Oil in a sealed prosthetic-knee damper swells as it warms. This little piston makes room for it inside a hollow steel rod. 2000 a year.

Measure from the closed end of the rod's bore. The bore is 10 mm in diameter and 54 mm deep; from 52.5 mm on it flares to 10.8 mm at the mouth, to lead the O-ring in. Oil comes in at the open end, where another part stops the piston's face at 54.1 mm. Air behind the piston escapes through a 3.4 mm hole in the closed end.

A coil spring, 8.8 mm outside and 7.2 mm inside, stands on the closed end and pushes the piston toward the oil. It goes solid at about 16 mm and must never get there. The O-ring is 7.5 × 1.5. Pressure is 1 to 2.6 bar. The piston has to sweep 2.1 ml. While the damper is being filled, someone must hold it at a set depth from outside.

2.1 ml over the bore's 78.5 mm² is 26.8 mm of travel. With 54.1 mm available, the piston can be at most 27.3 mm long; it is 27.

Only the first 6 mm are full width, 9.92 mm across, with a groove 2 mm wide and 1.16 mm deep. Its floor lies 1.2 mm from the bore's wall, which squeezes the O-ring by a fifth. With the piston's face at 54.1 mm the groove ends at 52.1, still 0.4 mm inside the straight bore. The spring bears behind this head. The remaining 21 mm are a 5.5 mm tail inside the spring. The tail meets the closed end first, which leaves the spring 21 mm, safely above its solid 16. 

An M3 thread in the tail's end, 5 mm deep, takes a long screw through the breather hole, so the piston can be held for filling and released afterward.

The load is trivial and the part slides in steel, so free-cutting brass is enough. It is turned, grooved and tapped from bar.

CAD program (FreeCAD, mm):

```python
"""Accumulator piston. z = 0 is its oil face, and z runs along the tail toward the closed end of the bore."""

import FreeCAD as App
import Part
from FreeCAD import Vector

PITCH = {1.6: 0.35, 2: 0.4, 2.5: 0.45, 3: 0.5, 4: 0.7, 5: 0.8, 6: 1, 8: 1.25, 10: 1.5}  # ISO 261, coarse
LEAD = 0.4  # lead-in chamfer
GROOVE_W = 2
GROOVE_DEPTH = 1.2
RESERVOIR_D = 10
FLOAT_L = 6
FLOAT_TAIL = 27
FLOAT_R = RESERVOIR_D / 2 - 0.04
FLOAT_HALF = [(RESERVOIR_D / 2 - GROOVE_DEPTH, GROOVE_W / 2), (FLOAT_R, GROOVE_W / 2), (FLOAT_R, FLOAT_L / 2 - LEAD), (FLOAT_R - LEAD, FLOAT_L / 2)]
ACCUMULATOR_PISTON = [(0, FLOAT_TAIL), (2.75, FLOAT_TAIL), (2.75, FLOAT_L), *((r, FLOAT_L / 2 + z) for r, z in FLOAT_HALF[::-1]), *((r, FLOAT_L / 2 - z) for r, z in FLOAT_HALF), (0, 0)]
FLOAT_TAP = (3, 5)  # a screw through the breather holds it in place for filling


def outline(corners):
    points = [Vector(x, 0, z) for x, z in corners]
    return Part.Face(Part.makePolygon(points + points[:1]))


def drilled(shape, at, along, d, depth):
    return shape.cut(Part.makeCylinder(d / 2, depth, at, along))


def tapped(shape, at, along, d, depth):
    """A blind thread, its core hole three pitches deeper."""
    shape = drilled(shape, at, along, d, depth)
    return drilled(shape, at, along, d - PITCH[d], depth + 3 * PITCH[d])


piston = outline(ACCUMULATOR_PISTON).revolve(Vector(0, 0, 0), Vector(0, 0, 1), 360)
piston = tapped(piston, Vector(0, 0, FLOAT_TAIL), Vector(0, 0, -1), *FLOAT_TAP)

result = piston
Part.show(result)
```
